Inside a welded steel beam, removable strips along the open underside need something to screw into.
- Each part sits on the inner face of a 6 mm side wall, 6 mm above the beam's lower edge, and the strip lies against its underside.
- The screw is a countersunk M6 x 16, 10 mm from the wall. The strip takes 6 mm of its length.
- Three parts hold a strip of 2.6 kg, which carries a light pleated cover. The screws are undone at each service.
- The thread has to survive welding close by, and paint.
- 360 a year, so it should cost next to nothing.

The cheapest thing that holds a thread beside a wall is a piece of square bar. I saw 15 mm lengths from 20 mm S235 bar, drill and tap them M6, and weld them on.

The 20 mm square puts a centred hole exactly 10 mm from the wall, whichever of its four sides is welded on. The screw enters by 16 - 6 = 10 mm, and the thread runs right through all 15. Chips and paint can be pushed out at the top, and a tap run through it cleans it after welding. About 7 mm of steel stand round the thread, against loads of some 10 N a lug.

CAD program (CadQuery, mm):

```python
"""Strip lug."""

import cadquery as cq

STRIP_LUG = (20, 20, 15)

result = (
    cq.Workplane("XY")
    .box(*STRIP_LUG, centered=(True, True, False))
    .faces(">Z")
    .workplane()
    .hole(6)
)
```
